Two of these, facing each other across a plunger, close the magnetic circuit of a contactor's coil. Millimetres: y from the plunger's axis, z forward from the rear outer face.
- The plunger is 12 thick and carries an armature plate, 22 wide in x and 38 high in y, at each end. The rear one lands on a pole face at z = 3, and the plunger's rivet head behind it, 8.4 across, then reaches back to z = 2. The front one stops just before a pole face at z = 34.5.
- The coil and the rear armature's travel need z = 3 to 31.5 free, out to y = 19.1.
- The coil's tube, 14.6 across, passes through the front pole.
- Two return springs, 5.5 across, pass beside the front pole's tips at x = ±14.6, y = 0.
- A flat magnet, 32 wide and 14 high, lies against the inside at y = 25.
- The housing leaves 33.2 in width, and y = 28.1.
- The pair should carry more flux than the plunger can.
- 2,000,000 a year.

Pole faces at both ends and a flat back for the magnet make a U. I stamp and bend it from 3 mm DC01, a soft steel that carries flux well, and zinc plate it.

It is 33 mm wide. The weakest section of the back is at the 4 mm pilot hole: (33 − 4) × 3 = 87 mm². The pair has 174 mm² there against the plunger's 113 mm², so the plunger saturates first.

The legs end 0.1 mm short of the axis, so two pieces never fight for the same place. A half-round notch, 14.8 mm across, clears the coil's tube. Both legs are cut alike, and at the rear the notch leaves room for the plunger's riveted end. Over their last 12 mm the legs taper to 22 mm, the armature's own width. The taper also clears the return springs, by 0.56 mm. The inside bend radius is 2 mm, which leaves the inner back flat where the magnet lies.

CAD program (CadQuery, mm):

```python
"""Outer yoke.

Drawn lying on its back: z here is 28 less the brief's y, and y here is the brief's z less 17.25.
"""

import cadquery as cq

TUB_FLOOR = 6.6
PAD_LIFT = 0.4
YOKE_T, YOKE_W, YOKE_Y, YOKE_Z, YOKE_TIP, YOKE_TAPER = 3, 33, 28, 41.5, 22, 12
YOKE_BACK = TUB_FLOOR + PAD_LIFT
YOKE_NOTCH = 14.8
YOKE_PILOT = 4
YOKE_RADIUS = 2  # inside the bends

YOKE_LEG, YOKE_REACH = (YOKE_Z - YOKE_BACK - YOKE_T) / 2, YOKE_Y - YOKE_T / 2 - 0.1

end = YOKE_REACH + YOKE_T / 2

# Sheet bent into a U, with the underside of its flat on z = 0
inside = (
    cq.Workplane("XY", origin=(0, 0, YOKE_T))
    .box(YOKE_W, 2 * YOKE_LEG - YOKE_T, end, centered=(True, True, False))
    .faces("<Z").edges("|X").fillet(YOKE_RADIUS)
)
yoke = (
    cq.Workplane("XY")
    .box(YOKE_W, 2 * YOKE_LEG + YOKE_T, end, centered=(True, True, False))
    .faces("<Z").edges("|X").fillet(YOKE_RADIUS + YOKE_T)
    .cut(inside)
)

pilot = cq.Workplane("XY").circle(YOKE_PILOT / 2).extrude(YOKE_T)

# Tapered tips and the notch between them, through both legs
taper = (
    cq.Workplane("XZ")
    .polyline([(YOKE_W / 2, end - YOKE_TAPER), (YOKE_W / 2, end), (YOKE_TIP / 2, end)])
    .close()
    .extrude(20, both=True)
)
notch = cq.Workplane("XZ").center(0, end).circle(YOKE_NOTCH / 2).extrude(20, both=True)

result = yoke.cut(pilot).cut(taper).cut(taper.mirror("YZ")).cut(notch)
```
